Rear half of a walking toy's pelvis. It carries the back bearings of both hips, a speaker and the joint to the torso. Positions are (sideways from the middle, height above floor); depths run backward from the seam, in mm.

- Front half: seam up to 74 wide, heights 55.5 to 93.8. Bosses 4.8 across with 1.8 holes at (±13.2, 64.6), ending at depth −11.8, and at (±31.7, 85.2), ending at 1.2.
- Hip yokes: trunnions 3.6 across at (±22.3, 79), depth 12.8 to 17.4. They rock 8° at 1 Hz and push backward with up to 110 N each, and up or down with about 65 N.
- Legs, 8.5 wide and from depth −1.5 to 5.3 when plumb, pass down below the hips, swing 9.7° each way and splay from 1° inward to 7° outward.
- Torso: its lower end, 61 wide and out to depth 25.4 at height 91.8, stands in the pelvis down to 88.2. It has a 20 wide lip at heights 88.6 to 89.75, out to depth 27, to be held down; lugs with 4.8 bosses at (±17.4, 84.7), ending at depth 22.3.
- Speaker: 27 across, at (0, 76.2), facing backward at depth 18.4.
- Screws: tapping, 2.3 x 8, heads 4.4 across.
- 200,000 a year.

So many seats in one visible shell call for injection moulding. ABS gives a good skin, takes tapping screws and can be glued to the speaker. The wall is 1.6 mm.

Each hip bearing is a boss with a 3.72 mm bore, 0.12 mm over its trunnion. Its face stands 0.15 mm behind the yoke. The chamfered face keeps about 8.9 mm², so 110 N gives 12 MPa. A web under each boss carries the load up and down to the wall.

Six screws enter from the back, through 7 mm tubes. Each tube takes the neighbour's boss 1.2 mm deep, so the screw clamps and the nest locates. Short ribs join the two torso tubes toward the hip bosses.

The top ledge reaches over the torso's lip with about 0.17 mm to spare at the lip's tip (0.45 mm, less 0.28 mm that the ledge's draft takes), so the lip hooks in before the screws go in.

The speaker sits in a ring of 27.2 mm bore behind 19 tapered holes.

CAD program (FreeCAD, mm):

```python
"""Pelvis rear. x runs sideways from the middle, y up from the floor and z backward from the seam."""

import math
import FreeCAD as App
import Part
from FreeCAD import Vector

WALL = 1.6
DRAFT, RIB_DRAFT = 1.0, 0.6
GAP = 0.15  # round a piece that sits in another
PLAY, FINE_PLAY = 0.2, 0.12  # on the diameter: round a screw boss or the speaker, and round a hip trunnion
RIB = 1.2
CLEARANCE_HOLE = 2.5
BOSS_D, TUBE_D, COUNTERBORE, NEST = 4.8, 7, 4.8, 1.2
TORSO_ROWS = [
    (88.2, 29.6, 27.2, 24.4, 3.2, 0.05), (92.5, 30.6, 28.1, 25.6, 3.25, 0.06), (97, 31.7, 29.2, 27, 3.3, 0.07), (104, 34.2, 31.3, 28.8, 3.6, 0.12), (111, 37.2, 34.3, 30.3, 4.2, 0.18),
    (118, 39.7, 38, 31.4, 5.5, 0.26), (125, 41.3, 41.5, 32, 7, 0.31), (132, 41.8, 42.4, 32.1, 8, 0.32), (139, 40.3, 40.2, 31.6, 8, 0.31),
    (145, 38.1, 36.4, 30.2, 8, 0.29), (151, 36.3, 30.6, 27.2, 8, 0.25), (156, 35, 23.8, 22, 8, 0.2), (159, 34.2, 16.8, 15.8, 8, 0.15),
    (160.6, 33.6, 9.5, 9, 8, 0.1), (161.2, 33.2, 2.5, 2.5, 8, 0.05)]
WAIST_Z = 91.8
PELVIS_ROWS = [
    (57.4, 8, 17, 14, 2.6, 0), (58.6, 17.5, 21.5, 18.5, 2.6, 0), (61.4, 24, 26, 22.5, 2.6, 0), (66, 28.6, 29.3, 25.6, 2.6, 0), (73, 31.9, 31.9, 28, 2.7, 0),
    (80, 33.3, 33.2, 29.2, 2.8, 0), (86, 33.3, 32.8, 29.4, 3, 0), (WAIST_Z, 32.5, 31.2, 28.6, 3.2, 0)]
HIP_PAD_ROWS = [(80.5, 32.8, 21, 19, 3.6, 0), (86.3, 37, 26.5, 23, 3.6, 0), (90.4, 37, 26.5, 23, 3.6, 0), (93.8, 33, 22, 19, 3.6, 0)]
BRIEF, BRIEF_EDGE = 1.9, [(0, 54), (9.2, 54), (11.6, 61.5), (17, 69.5), (24.5, 77), (31, 80.8), (37, 82.6), (32, 91), (0, 91)]
PELVIS_SCREWS = [(x * side, z, meet) for x, z, meet in [(13.2, 64.6, 13), (31.7, 85.2, 0)] for side in (1, -1)]  # below and above the hips
WAIST_SCREWS = [(17.4 * side, 84.7, -21.1) for side in (1, -1)]  # through the pelvis into two lugs of the back shell
LEG_OPENING = (16.6, 30.4, 6, 9.8, 70)  # (inner x, outer x, ahead, behind, top); its ends stop the leg 3 degrees past its stride
SPEAKER_D = 27
SPEAKER_Z = 76.2
SPEAKER_DEPTH = 18.4
HIP_X = 22.3
LEG_Y = 1
HIP_Z = 79
YOKE_BACK = 11.8
TRUNNION_D = 3.6


def sin(degrees):
    return math.sin(math.radians(degrees))


def cos(degrees):
    return math.cos(math.radians(degrees))


def tan(degrees):
    return math.tan(math.radians(degrees))


def polar(start, length, degrees):
    return start[0] + length * cos(degrees), start[1] + length * sin(degrees)


def heading(start, end):
    return math.degrees(math.atan2(end[1] - start[1], end[0] - start[0]))


def spline(points, start, end):
    """A cubic spline through points at the parameters 0, 1, 2 and so on, with the derivatives start and end at its ends."""
    last = len(points) - 1
    ratios, slopes = [0.0], [start]
    for before, after in zip(points, points[2:]):
        ratios.append(1 / (4 - ratios[-1]))
        slopes.append(((after - before) * 3 - slopes[-1]) * ratios[-1])
    slopes.append(end)
    for k in range(last - 1, 0, -1):
        slopes[k] = slopes[k] - slopes[k + 1] * ratios[k]
    poles = [points[0], points[0] + start * (1 / 3)]
    poles += [points[k] * 2 - points[k + 1] + (slopes[k] * 2 + slopes[k + 1]) * (1 / 3) for k in range(1, last)]
    poles += [points[-1] - end * (1 / 3), points[-1]]
    curve = Part.BSplineCurve()
    curve.buildFromPolesMultsKnots(poles, [4] + [1] * (last - 1) + [4], [float(k) for k in range(last + 1)], False, 3)
    return curve.toShape()


def arch(height, left, right, depth, fullness, crown, past, spans, slope):
    """Half a section: a superellipse with a crowned front and drafted sides, begun a little past the parting."""
    fine = [(math.copysign(abs(cos(k / 2)) ** (2 / fullness), cos(k / 2)), sin(k / 2) ** (2 / fullness) if k % 360 else 0) for k in range(361)]
    run = [0]
    for a, b in zip(fine, fine[1:]):
        run.append(run[-1] + math.dist(a, b))
    points = []
    for k in range(spans + 1):
        distance = run[-1] * k / spans
        i = min(sum(r <= distance for r in run), 360)
        u, v = (a + (b - a) * (distance - run[i - 1]) / (run[i] - run[i - 1]) for a, b in zip(fine[i - 1], fine[i]))
        z = (depth + past) * v * (1 - crown * u * u) - past
        points.append(Vector((left + right) / 2 + u * ((right - left) / 2 - z * tan(DRAFT)), height + slope * z, z))
    start, end = [Vector(-tan(DRAFT), slope * way, way) * (points[1].z + past) for way in (1, -1)]
    return Part.Wire([spline(points, start, end), Part.makeLine(points[-1], points[0])])


def hull(rows, grow=0.0, shut=(False, False), ruled=False):
    """A half body lofted through rows (height, left, right, depth, fullness, crown), with its surface moved out by grow. Its ends are drafted."""
    sections, spans = [], 16 if max(row[4] for row in rows) > 3.5 else 10
    for k, (height, *sizes, fullness, crown) in enumerate(rows):
        below, above = rows[max(k - 1, 0)], rows[min(k + 1, len(rows) - 1)]
        leans = [math.atan2(way * (below[i] - above[i]), above[0] - below[0]) for i, way in ((1, -1), (2, 1), (3, 1))]
        lift, slope = grow * math.sin(max(leans, key=abs)), 0
        if k in (0, len(rows) - 1):
            lift = (grow if shut[k > 0] else -grow / 2) * (1 if k else -1)
            slope = tan(RIB_DRAFT) * (-1 if k else 1)
        moved = [size + way * (grow - lift * math.sin(lean)) / math.cos(lean) for size, way, lean in zip(sizes, (-1, 1, 1), leans)]
        sections.append(arch(height + lift, *moved, fullness, crown, 1 - grow / 5, spans, slope))
    return Part.makeLoft(sections, True, ruled, False, 8)


def half(rows):
    """The rows of the back half of a body that is alike left and right. A back is flatter than a front."""
    return [(height, -width, width, rear, fullness, crown / 2) for height, width, front, rear, fullness, crown in rows]


def both_sides(points):
    """A whole outline from its right half, which begins and ends on x = 0."""
    return [*points, *((-x, y) for x, y in points[-2:0:-1])]


def box_edge(x0, x1, y0, y1):
    return [(x0, y0), (x1, y0), (x1, y1), (x0, y1)]


def smooth(points):
    curve = Part.BSplineCurve()
    curve.interpolate(points)
    return curve.toShape()


def outline(points, z, grow, bend):
    """A closed wire through counterclockwise points, moved out by grow; it runs smoothly through corners of less than bend degrees."""
    spots, corners = [], []
    for k, point in enumerate(points):
        come = (Vector(*point) - Vector(*points[k - 1])).normalize()
        go = (Vector(*points[(k + 1) % len(points)]) - Vector(*point)).normalize()
        spots.append(Vector(*point, z) + (come + go).cross(Vector(0, 0, 1)) * (grow / (1 + come.dot(go))))
        if math.degrees(come.getAngle(go)) >= max(bend, 0.01):
            corners.append(k)
    runs = [(spots * 2)[a:b + 1] for a, b in zip(corners, [*corners[1:], corners[0] + len(spots)])]
    return Part.Wire([smooth(run) if bend and len(run) > 2 else Part.makeLine(run[0], run[-1]) for run in runs])


def prism(points, z0, z1, at=None, draft=DRAFT, grow=0.0, bend=0):
    """The outline drawn from z0 up to z1. It has its size at the level "at", and narrows upward by draft."""
    at = z0 if at is None else at
    return Part.makeLoft([outline(points, z, grow + (at - z) * tan(draft), bend) for z in (z0, z1)], True, True)


def block(x0, x1, y0, y1, z0, z1):
    return Part.makeBox(x1 - x0, y1 - y0, z1 - z0, Vector(x0, y0, z0))


def rib(x0, x1, y0, y1, tip, root=50):
    """A rib that hangs from a shell's wall down to its tip."""
    return prism(box_edge(min(x0, x1), max(x0, x1), y0, y1), tip, root, draft=-RIB_DRAFT)


def post(x, y, d, z0, z1, draft=0.0):
    """A round post or hole with diameter d at z0, which narrows toward z1 by draft."""
    base, way, length = Vector(x, y, z0), Vector(0, 0, 1 if z1 > z0 else -1), abs(z1 - z0)
    if draft:
        return Part.makeCone(d / 2, d / 2 - length * tan(draft), length, base, way)
    return Part.makeCylinder(d / 2, length, base, way)


def turned(profile):
    """A body of revolution about z, from its profile of (radius, z)."""
    face = Part.Face(Part.makePolygon([Vector(r, 0, z) for r, z in [*profile, profile[0]]]))
    return face.revolve(Vector(0, 0, 0), Vector(0, 0, 1), 360)


def mouth(x, y, d, z, way, lead):
    """The lead-in of a hole of diameter d, which opens at z and runs up (way 1) or down (way -1)."""
    return post(x, y, d + 2 * lead + 0.2, z - way * 0.1, z + way * (lead + 0.2), 45)


def within(body, *tools):
    """The tools as far as they lie in the body: plates that follow a grown skin, or bosses that end in a wall."""
    return [solid for tool in tools for solid in body.common(tool).Solids]


def mirrored(shape):
    return shape.mirror(Vector(0, 0, 0), Vector(1, 0, 0))


def pair(*shapes):
    return [copy for shape in shapes for copy in (shape, mirrored(shape))]


def behind():
    """All on the core's side of the flat parting."""
    return block(-150, 150, -150, 280, -80, 0)


def boss(x, y, d, bore, tip, lead=0.3):
    """A boss that hangs from a shell's wall, cored right down to it. Its tip is chamfered inside and outside."""
    outer, inner = d / 2, bore / 2
    return turned([(inner, tip + lead), (inner + lead, tip), (outer - 0.3, tip), (outer, tip + 0.3), (outer + (50 - tip) * tan(RIB_DRAFT), 50),
                   (inner - (50 - tip) * tan(RIB_DRAFT), 50)]).translated(Vector(x, y, 0))


def tubes(screws):
    return [post(x, y, TUBE_D, -meet, 50, -RIB_DRAFT) for x, y, meet in screws]


def screw_seat(meet):
    """The level of the screw's head in the half that has the tube."""
    return NEST + WALL - meet


def screw_holes(screws):
    """Counterbore, clearance hole and the nest for the boss."""
    return [post(x, y, COUNTERBORE, screw_seat(meet), 50, -RIB_DRAFT).fuse([post(x, y, CLEARANCE_HOLE, -meet, 10 - meet), post(x, y, BOSS_D + PLAY, -meet, NEST - meet, DRAFT),
                                                                           mouth(x, y, BOSS_D + PLAY, -meet, 1, 0.3)])
            for x, y, meet in screws]


MID = -WALL / 2


def torso(grow=0.0):
    return hull(half(TORSO_ROWS), grow, (False, True))


def pelvis(grow=0.0):
    return hull(half(PELVIS_ROWS), grow, (True, True))


def hip_pads(grow=0.0):
    return hull(half(HIP_PAD_ROWS), grow, (True, True), ruled=True)


def brief(grow=0.0):
    return within(pelvis(BRIEF + grow), prism(both_sides(BRIEF_EDGE), -3, 40, 25, DRAFT, grow, bend=25))


def waist_opening():
    return torso(2 * GAP).common(block(-50, 50, WAIST_Z - 2.8, WAIST_Z + 4, -3, 50))


def leg_openings():
    inner, outer, _, rear, top = LEG_OPENING
    return pair(prism(box_edge(inner, outer, 50, top), -3, rear, 0))


def pelvis_inside():
    return behind().fuse([pelvis(MID), hip_pads(MID)]).fuse(brief(MID))


def pelvis_shell(inside):
    """With the bosses in which the hip yokes swing, and a web under each."""
    face = YOKE_BACK + LEG_Y + GAP
    web = rib(HIP_X - RIB / 2, HIP_X + RIB / 2, PELVIS_ROWS[0][0], HIP_Z - TRUNNION_D / 2 - 0.9, face + 0.5)
    shell = pelvis().fuse(hip_pads()).fuse(brief())
    shell = shell.cut([pelvis(-WALL), hip_pads(-WALL)]).cut(brief(-WALL))
    shell = shell.cut(behind())
    shell = shell.cut([waist_opening(), *leg_openings()])
    return shell.fuse(pair(*within(inside, boss(HIP_X, HIP_Z, TRUNNION_D + 2.8, TRUNNION_D + FINE_PLAY, face, 0.5), web)))


def grille():
    holes = [(0, SPEAKER_Z), *(polar((0, SPEAKER_Z), 4 * ring, 60 * k / ring) for ring in (1, 2) for k in range(6 * ring))]
    return [post(x, z, 2.4, SPEAKER_DEPTH, 33, DRAFT) for x, z in holes]


inside = pelvis_inside()
part = pelvis_shell(inside)
seat = post(0, SPEAKER_Z, SPEAKER_D + 2.2, SPEAKER_DEPTH - 1.6, 50, -DRAFT).cut([
    post(0, SPEAKER_Z, SPEAKER_D + PLAY, SPEAKER_DEPTH, 0, -DRAFT), post(0, SPEAKER_Z, SPEAKER_D - 1.4, SPEAKER_DEPTH - 1, 50, DRAFT),
    rib(-20, 20, TORSO_ROWS[0][0] - 1, 100, 0, 60)])
x, y, meet = WAIST_SCREWS[0]
tie = rib(2.8, 5, -1.4, 1.4, 0.4 - meet)
tie = tie.rotated(Vector(0, 0, 0), Vector(0, 0, 1), heading((x, y), (HIP_X, HIP_Z))).translated(Vector(x, y, 0))
part = part.fuse([*within(inside, seat, *tubes(PELVIS_SCREWS + WAIST_SCREWS)), *pair(*within(inside, tie))])
part = part.cut(screw_holes(PELVIS_SCREWS + WAIST_SCREWS))
part = part.cut(grille())

result = part.removeSplitter()
Part.show(result)
```
